A fitter adds breakers to a panelboard while this strip keeps fingers off the live connectors between the two columns. Seven strips lie end to end at 75 mm pitch, 28,000 a year. From the middle of one pitch, level with the tops of the insulating fins below: the fins are 2.4 thick, at y = ±12.5 and ±37.5, each with a tongue 1.5 high reaching x = ±5. Connectors 15 wide cross at y = ±25, from z = -17 down to z = -22, and may serve as a hold; another at y = 0 has a screw head up to z = -9.5. Breaker screws leave ±8.5 mm across. Loose shields 1.8 thick lie on the fins outside x = ±6.7 and must be held down. Each has a notch 2 mm wide, reaching x = ±8.2, at y = 0 or ±25, by which it should be kept in its row. Removal is by hand.

The strip has to snap on, insulate and survive repeated removal, which suits flame-retardant polycarbonate, injection moulded.

Its roof is 16 wide, 74.6 long and 2 thick, and starts at z = 2, so it laps the shields with 0.2 mm of play. Two ribs stand on the fins and straddle their tongues, which fixes the strip sideways. Small keys beside the ribs enter the shields' notches.

Two pairs of legs reach down past the connectors at y = ±25. They stand 0.8 mm off the copper, and only their barbs reach 0.8 mm under it. The legs are 8 wide at the roof and narrow to 3.7 at the tip, since their sides have 4° of draft where the mould's halves shut on each other. Their thickness tapers from 2 to 1.8 mm, which leaves about 1 mm to the fins. Sloped upper faces on the barbs let the strip go at an estimated 10 N, to be tested.

Windows in the roof above the barbs let the mould form these slopes from above, without slides.

The part in CadQuery (millimetres):

```python
"""Touch guard. A strip between the two rows of breakers, which stays on while they are fitted. It stands on the barrier's fins, at z = 0;
two legs snap under each outer connector, and its ribs straddle the fins' tongues."""

import math
import cadquery as cq

SIDES = (-1, 1)
DRAFT, RIB_DRAFT = 1, 0.5  # mouldings and die castings
SHUT_DRAFT = 4  # at open ends, where a mould's halves shut on each other
RIB_R = 0.6
POLE = 25
MODULE = 3 * POLE
BAR_T = 10
BAR_Z = 19
LINK_W = 15
LINK_RISE = 16
BAR_TOP = BAR_Z + BAR_T
FIN_Z = 67
GUARD_W, GUARD_WALL, GUARD_RIB_X, GUARD_PLAY = 16, 2, (5.2, 6.6), 0.2  # it lies between the screws of two facing breakers
GUARD_LEG_W, GUARD_LEG_T, GUARD_TIP_T, GUARD_BARB, GUARD_BARB_H, GUARD_RETURN = 8, 2, 1.8, 0.8, 4.5, 55
GUARD_LEG_GAP = 0.8  # the legs stand off the connectors, so that only their barbs touch what is live
SHIELD_T = 1.8


def span(size, middle=0):
    return middle - size / 2, middle + size / 2


def drafted(xs, ys, zs, draft=RIB_DRAFT, radius=0):
    """A block that has its full size at the first z and narrows toward the second; a radius rounds all edges but those at the first."""
    width, length, height = (abs(b - a) for a, b in (xs, ys, zs))
    base = cq.Plane(
        origin=(sum(xs) / 2, sum(ys) / 2, zs[0]),
        xDir=(1, 0, 0),
        normal=(0, 0, math.copysign(1, zs[1] - zs[0])),
    )
    block = cq.Workplane(base).rect(width, length).extrude(height, taper=draft)
    if radius:
        block = block.edges().filter(lambda e: abs(e.Center().z - zs[0]) > height / 4).fillet(radius)
    return block


def pair(xs):
    """A range of x and its mirror image."""
    return [xs, (-xs[1], -xs[0])]


COVER_L = MODULE - 0.2
GUARD_ROOF, GUARD_MOUTH, GUARD_CATCH = SHIELD_T + GUARD_PLAY, LINK_W + 2 * GUARD_LEG_GAP, BAR_TOP + LINK_RISE - FIN_Z
GUARD_TOP = GUARD_ROOF + GUARD_WALL
GUARD_RAMP, GUARD_CREST = (GUARD_CATCH + dy / math.tan(math.radians(GUARD_RETURN)) for dy in (GUARD_LEG_GAP, -GUARD_BARB))


def guard_window():
    """The room between a pair of the guard's legs, from its roof down to the barbs' return ramps, which let go at about 10 N."""
    half = [(GUARD_MOUTH / 2 + 0.25, GUARD_TOP), (GUARD_MOUTH / 2, GUARD_RAMP), (LINK_W / 2 - GUARD_BARB, GUARD_CREST)]
    section = (
        cq.Workplane("YZ")
        .polyline(half + [(-y, z) for y, z in reversed(half)])
        .close()
        .extrude(GUARD_W / 2, both=True)
    )
    return drafted(span(GUARD_LEG_W), span(2 * GUARD_MOUTH), (GUARD_TOP, GUARD_CREST), SHUT_DRAFT).intersect(section)


barb, root, tip, x1 = LINK_W / 2 - GUARD_BARB, GUARD_ROOF + GUARD_WALL / 2, GUARD_CATCH - GUARD_BARB_H, GUARD_RIB_X[1]
back = GUARD_MOUTH / 2 + GUARD_LEG_T
leg = (
    cq.Workplane("YZ")
    .polyline([
        (barb - 0.4, root),
        (back + 1, root),
        (back + 1, GUARD_ROOF),
        (back + 0.25, GUARD_ROOF),
        (GUARD_MOUTH / 2 + GUARD_TIP_T, tip),
        (GUARD_MOUTH / 2, tip),
        (barb, GUARD_CREST - 1.5),  # its barb has a lead-in
    ])
    .close()
    .extrude(GUARD_LEG_W / 2, both=True)
    .edges(cq.selectors.NearestToPointSelector((0, back + 0.25, GUARD_ROOF)))
    .fillet(RIB_R)
)
legs = leg.union(leg.mirror("XZ")).intersect(drafted(span(GUARD_LEG_W), span(MODULE), (GUARD_TOP, tip), SHUT_DRAFT))

guard = drafted(span(GUARD_W), span(COVER_L - GUARD_PLAY), (GUARD_ROOF, GUARD_ROOF + GUARD_WALL), DRAFT, RIB_R)
for s in SIDES:
    guard = guard.union(legs.translate((0, s * POLE, 0)))
for xs in pair(GUARD_RIB_X):
    guard = guard.union(drafted(xs, span(COVER_L - GUARD_PLAY), (GUARD_ROOF, 0)))
for xs in pair((x1 - 0.5, GUARD_W / 2 - GUARD_PLAY)):
    for k in (-1, 0, 1):
        guard = guard.union(drafted(xs, span(x1 - GUARD_RIB_X[0], k * POLE), (GUARD_ROOF, 0)))  # keys for the shields
for s in SIDES:
    guard = guard.cut(guard_window().translate((0, s * POLE, 0)))

result = guard
```
